- Release button of a robot vacuum cleaner's dirt bin. It rides on the bin, latches it under the robot's shell, and lets go at a thumb's press.
- Datum: button axis, z 0 at the floor of its well in the bin; y rearward, the way the bin pulls out.
- Well: x ±20.8, y −11 to 10, with walls up to z 14.5; its back is an arc round the robot's axis at y −147.5.
- Well floor: 2 mm thick with a 4.4 mm hole; a screw of 2.2 mm can be driven from below. Guide slots, 2.1 mm wide at y 0, from x ±17.5 to 20.8, up to z 8.4.
- Spring round the axis: 6.5 mm outside, 23.7 mm long at 2.3 N.
- Shell: top at z 26, notch ±20 wide from y −5.3 back to the rim at y 12. The catch is a wall from y −7.6 to −5.3 with its lower edge at z 15.
- Two ribs of the bin at x ±5 end at y −10.5 and can back the latch.
- Pull on the latch: 20 N. The bin must click in when pushed.
- 300,000 a year.

Thumb pad, latch and guides go into one ABS moulding, because only a spring, a washer and a screw then remain to be fitted.

The pad is 38.8 mm wide at its foot, at least 0.6 mm clear of the notch on each side, and 0.5 mm below the shell's top. Three low ribs give the thumb a hold.

Ahead of the pad a tongue passes under the catch wall, and a 16 mm wide tooth rises in front of it. They overlap by 1.5 mm in height. The stroke is 2.5 mm, so 1 mm is left to spare. The tooth's front slopes, so pushing the bin home ducks it by itself. Its nose rests on the bin's two ribs, which take the 20 N, so the tongue doesn't bend.

A central stem guides the spring. The screw and washer in its end keep the button from jumping out. Two blades run in the guide slots, which stops the pad from tipping forward or back when it is pressed at a corner. They meet the well's floor at the end of the stroke. Sideways the slots are open, and the pad can tip by about 2.4° until it leans on the notch. The far end of the tooth is then only about 1.4 mm down when the near blade lands, short of the 1.5 mm overlap. A thumb 15 mm off the axis needs over four times the spring's force, and friction on top, to bring the other blade down too. So near its ends the pad as drawn doesn't let go at a plain press. The tooth must end 0.5 mm lower: the far end then clears the catch by about 0.4 mm, and 1 mm of overlap still holds the bin.

The part in build123d (millimetres):

```python
"""Bin button, drawn in the robot's frame: the brief's datum lies at x 0, y 147.5, z 53."""

import math
from build123d import *

CUT, SPARE = Mode.SUBTRACT, Mode.PRIVATE
SIDES = (1, -1)  # left, right
DRAFT = 0.55
SMALL_PILOT = 1.75
BODY_R = 160
HEIGHT = 79
BAY_TOP = 68
LATCH_Y = 147.5
LATCH_X = 21
LATCH_FLOOR = 53
LATCH_TRAVEL = 2.5
LATCH_GUIDE_X, LATCH_BLADE, LATCH_NOSE, LATCH_SKIRT_Z, LATCH_STEM_Z = 17.5, 2.1, 137, 64, 51


def outline(*corners):
    """A face through corners (x, y) or (x, y, radius)."""
    if sum(a[0] * b[1] - a[1] * b[0] for a, b in zip(corners, corners[1:] + corners[:1])) < 0:
        corners = corners[::-1]
    points, turns = [Vector(c[0], c[1]) for c in corners], []
    for k, (corner, point) in enumerate(zip(corners, points)):
        if len(corner) < 3 or not corner[2]:
            turns.append([point])
            continue
        back, ahead = ((p - point).normalized() for p in (points[k - 1], points[(k + 1) % len(points)]))
        half = math.acos(back.dot(ahead)) / 2
        reach, rise = corner[2] / math.tan(half), corner[2] / math.sin(half) - corner[2]
        turns.append([point + back * reach, point + (back + ahead).normalized() * rise, point + ahead * reach])
    edges = []
    for turn, following in zip(turns, turns[1:] + turns[:1]):
        edges += [Edge.make_three_point_arc(*turn)] if len(turn) > 1 else []
        edges += [Edge.make_line(turn[-1], following[0])] if (turn[-1] - following[0]).length > 1e-6 else []
    return Face(Wire(edges))


def rect(x, y, radius=0):
    return outline((x[0], y[0], radius), (x[1], y[0], radius), (x[1], y[1], radius), (x[0], y[1], radius))


def around(middle, size):
    return middle - size / 2, middle + size / 2


def disc(radius, at=(0, 0)):
    return Face(Wire.make_circle(radius, Plane((*at, 0))))


def prisms(plans, start, end, draft):
    way, solids = Vector(0, 0, end - start), []
    for plan in plans if isinstance(plans, list) else [plans]:
        for face in plan.faces():
            solid = Solid.extrude(face.moved(Pos(0, 0, start)), way)
            if draft:
                walls = [f for f in solid.faces() if abs(f.normal_at().Z) < 0.5]
                solid = solid.draft(walls, Plane((0, 0, start), z_dir=way), draft)
            solids.append(solid)
    return solids


def Pad(plans, start, end, draft=DRAFT, mode=Mode.ADD):
    """Extrudes sketches from one height to another; their walls lean in on the way by the draft."""
    return BasePartObject(Compound(prisms(plans, start, end, draft)), mode=mode)


def Block(x, y, z, radius=0, draft=DRAFT, mode=Mode.ADD):
    return Pad(rect(x, y, radius), *z, draft, mode)


def Post(d, start, end, draft=DRAFT, mode=Mode.ADD):
    return Pad(disc(d / 2), start, end, draft, mode)


def Bore(d, start, end, draft=0):
    return Post(d, start, end, draft, CUT)


def Pilot(d, mouth, floor):
    """A cored hole for a thread-forming screw."""
    return Bore(d, mouth, floor, DRAFT)


def Across(profile, x, mode=Mode.ADD):
    """Extrudes a sketch in (y, z) along X."""
    solids = [Solid.extrude(face.moved(Location(Plane.YZ.offset(x[0]))), (x[1] - x[0], 0, 0)) for face in profile.faces()]
    return BasePartObject(Compound(solids), mode=mode)


top, under = HEIGHT - 0.5, HEIGHT - 2.3

def cap(inset):
    return rect(around(0, 2 * (LATCH_X - 1.6 - inset)), (142.6 + inset, 170), 2 - inset) & disc(BODY_R - 2.9 - inset)

with BuildPart() as button:
    Pad(cap(0), LATCH_SKIRT_Z, top)
    Pad(cap(1.5), LATCH_SKIRT_Z, under, mode=CUT)
    Block((-8, 8), (LATCH_NOSE, 143.4), (LATCH_SKIRT_Z, LATCH_SKIRT_Z + 2), draft=0)
    tooth = outline((LATCH_NOSE, LATCH_SKIRT_Z + 1), (LATCH_NOSE + 0.03, BAY_TOP - 0.3), (139.6, BAY_TOP + 1.5), (139.9, BAY_TOP + 1.5), (139.95, LATCH_SKIRT_Z + 1))
    add(Across(tooth, (-9, 9), SPARE) & Block((-8, 8), (130, 145), (LATCH_SKIRT_Z, top), mode=SPARE))
    Pad([rect((-10, 10), around(y, 0.9)) for y in (146.5, 149, 151.5)], top, top + 0.4, 0)
    with Locations((0, LATCH_Y)):
        Post(4.45, under + 0.5, LATCH_STEM_Z)
        Pilot(SMALL_PILOT, LATCH_STEM_Z, LATCH_STEM_Z + 12)
        blades = [rect((s * (LATCH_GUIDE_X - 3), s * (LATCH_X - 1.8)), around(0, LATCH_BLADE + 0.2)) for s in SIDES]
        Pad(blades, under + 0.5, LATCH_FLOOR + LATCH_TRAVEL)  # they run in the bin's guide slots and end the stroke

result = button.part
```
